A rubber flap, 4 mm thick and 614 mm wide, hangs at each end of a mower deck, and this part clamps its upper edge against a steel lip. Five M6 bolts at a pitch of 143 mm pass through all three. The rubber ends 18 mm above the bolts' line, and the lip ends 22 mm below it; the flap must bend freely from there down. Allow for 500 N when the flap catches on a stump. The front one is in plain sight. Grass, stones and rain strike it all season. The maker needs 400 a year.

Bolt heads or washers alone would hold the rubber at five points, and a snag would tear it there. A continuous strip grips the whole width.

It is 38 mm high, from the rubber's top edge to 20 mm below the bolts. That stops 2 mm above the end of the lip, so a flap that is pushed inwards bends round the lip, free of the strip.

A stump catches the flap in one place, so a single 143 mm span may take all 500 N. Spread over that span and carried by its two bolts alone, the pull bends the strip with about 8.9 N m. Midway between the bolts, 3 mm steel 38 mm high then sees some 157 MPa. S235 yields at 235 MPa, so it holds with a factor of 1.5. The strip is laser cut in one flat piece with 6.6 mm holes. The corners are rounded to 3 mm, and powder coat covers the cut edges.

The model, in CadQuery:

```python
"""Flap strip."""

import cadquery as cq

PLATE = 3
CLEAR = {3: 3.4, 4: 4.5, 5: 5.5, 6: 6.6, 8: 9, 10: 11, 12: 13.5}  # ISO 273 medium
DECK_HALF = 307
STRIP_Z = 152
STRIP_TOP_Z = 190
FLAP_BOLT_Z = 172
FLAP_BOLTS, FLAP_CORNER = [143 * k for k in range(-2, 3)], 3

low = STRIP_Z
thickness = PLATE

strip = (
    cq.Workplane("XY")
    .center(0, (low + STRIP_TOP_Z) / 2 - FLAP_BOLT_Z)
    .rect(2 * DECK_HALF, STRIP_TOP_Z - low)
    .extrude(thickness)
    .edges("|Z")
    .fillet(FLAP_CORNER)
)
holes = (
    cq.Workplane("XY")
    .pushPoints([(x, 0) for x in FLAP_BOLTS])
    .circle(CLEAR[6] / 2)
    .extrude(thickness)
)

result = strip.cut(holes)
```
